- Joins two U-shaped column covers end to end, from inside, so that their sides stay flush. Datum: the seam, and the covers' outer back face.
- Both covers are 1.5 mm sheet, 250 wide outside, with 3 mm inner corners. Their sides run 205 forward.
- M5 × 8 screws come through each side, 40 and 183 ahead of the back, in rows 13 above and 13 below the seam.
- A carriage runs past inside. Behind it, everything must stay within 13 of the outer back face.
- It bears only the upper cover's 3 kg and knocks.
- The screws must come out and go back many times.
- One a machine, 100 a year.

The screws need a thread that lasts, and 1.5 mm sheet can't give one. A 6 mm rib takes eight M5 threads directly, 6 mm deep, without nuts that nobody could reach behind the covers.

It's a strip of S235, 50 high, cut by laser, bent to a U, tapped and powder coated. Outside it measures 247, the covers' inside width, so it lines up both covers. Its bends have an outer radius of 14 and stay clear of the covers' corners.

At the back, 1.5 of sheet and 6 of rib take 7.5 of the 13 mm allowed, which leaves the carriage 5.5. The arms end 193 ahead of the back face, 10 past the front screws. Each row of screws is 12 from the rib's edge.

The model, in CadQuery:

```python
"""Splice rib."""

import cadquery as cq

SHEET = 1.5
COLUMN_W = 250
COLUMN_BACK = 275
COLUMN_X = COLUMN_W / 2
TOP_SEAM_Z = 2370
SHELL_SCREW_Y = (92, 235)
RIB_T = 6
RIB_R = 8
RIB_FRONT = 82
SPLICE_H = 50
SPLICE_ROW = 13
SPLICE_Z = (TOP_SEAM_Z - SPLICE_ROW, TOP_SEAM_Z + SPLICE_ROW)


def shifted(spots, u, v):
    return [(a - u, b - v) for a, b in spots]


def shell_screws(*levels):
    return [(y, z) for z in levels for y in SHELL_SCREW_Y]


def block(half, back, front, height, radius):
    """A block with its two upright back edges rounded."""
    return (
        cq.Workplane("XY", origin=(0, front, 0))
        .box(2 * half, back - front, height, centered=(True, False, True))
        .edges("|Z and >Y")
        .fillet(radius)
    )


def channel(half, back, front, height, thickness, radius):
    outside = block(half, back, front, height, radius + thickness)
    inside = block(half - thickness, back - thickness, front, height, radius)
    return outside.cut(inside)


rib = channel(COLUMN_X - SHEET, -SHEET, RIB_FRONT - COLUMN_BACK, SPLICE_H, RIB_T, RIB_R)

screw_holes = (
    cq.Workplane("YZ")
    .pushPoints(shifted(shell_screws(*SPLICE_Z), COLUMN_BACK, TOP_SEAM_Z))
    .circle(5 / 2)
    .extrude(COLUMN_W, both=True)
)

result = rib.cut(screw_holes)
```
